- Finger piece for the power switch at the back of a small toy robot.
- Datum: the front of the switch's body, measured outward.
- Lever: 2 x 2 mm, 3 mm long, sliding 2 mm sideways; the switch has its own detent.
- Back panel: from 1.8 to 3.6 mm. Its opening is 7.3 mm along the travel and 4.6 mm across, and flares by 0.3 mm all round at the inner face.
- The switch's circuit board lies 2.35 mm below the lever's middle and reaches out to 1.6 mm, under the cap.
- The panel is put on after the cap, without a view of it.
- A child must not be able to pull the cap out, and the opening's ends should stay covered at both ends of travel.
- 20,000 a year, fitted by hand.

A press fit alone could be pulled off, so the panel has to hold the cap too. I give it a flange 11 mm long and 1.1 mm thick, which lies behind the panel with 0.4 mm of play. At either end of the travel it still reaches 0.85 mm past the opening, and 0.55 mm past the flare, where it bears on the panel. It is 4.2 mm across, which leaves 0.25 mm to the circuit board.

The knob is 4.2 x 4 mm and stands 1 mm out of the panel: enough for a fingertip, with little to catch. Two fine grooves across the top give grip, and its chamfered edges find the opening as the panel goes on.

The seat is 1.92 mm square on a 2 mm lever, a light press, and 2.7 mm deep, so the cap bottoms with 0.3 mm left to the switch's body and does not rub. ABS, moulded with the parting at the back of the flange; a square pin forms the seat.

The part in build123d (millimetres):

```python
"""Switch cap. Pressed onto the lever until it bottoms, and captive behind the back panel.

Z points outward from the back of the flange, which lies 0.3 mm out from the switch's body.
"""

from build123d import *

LEAD_IN = 0.3
LEVER = 2
LEVER_L = 3
KNOB, FLANGE, LEVER_GRIP = (4.2, 4, 3.2), (11, 4.2, 1.1), 0.08
CAP_PLAY = 0.3
ON_BASE = (Align.CENTER, Align.CENTER, Align.MIN)

with BuildPart() as cap:
    with BuildSketch():
        RectangleRounded(*FLANGE[:2], 0.5)
    extrude(amount=FLANGE[2])
    with BuildSketch(Plane.XY.offset(FLANGE[2])):
        RectangleRounded(*KNOB[:2], 0.5)
    extrude(amount=KNOB[2])
    chamfer(cap.edges().group_by(Axis.Z)[-1], LEAD_IN)
    with Locations([(x, 0, FLANGE[2] + KNOB[2]) for x in (-0.7, 0.7)]):
        Cylinder(0.25, KNOB[0], rotation=(90, 0, 0), mode=Mode.SUBTRACT)
    Box(LEVER - LEVER_GRIP, LEVER - LEVER_GRIP, LEVER_L - CAP_PLAY, align=ON_BASE, mode=Mode.SUBTRACT)
    chamfer(cap.faces().sort_by(Axis.Z)[0].inner_wires()[0].edges(), LEAD_IN)

result = cap.part
```
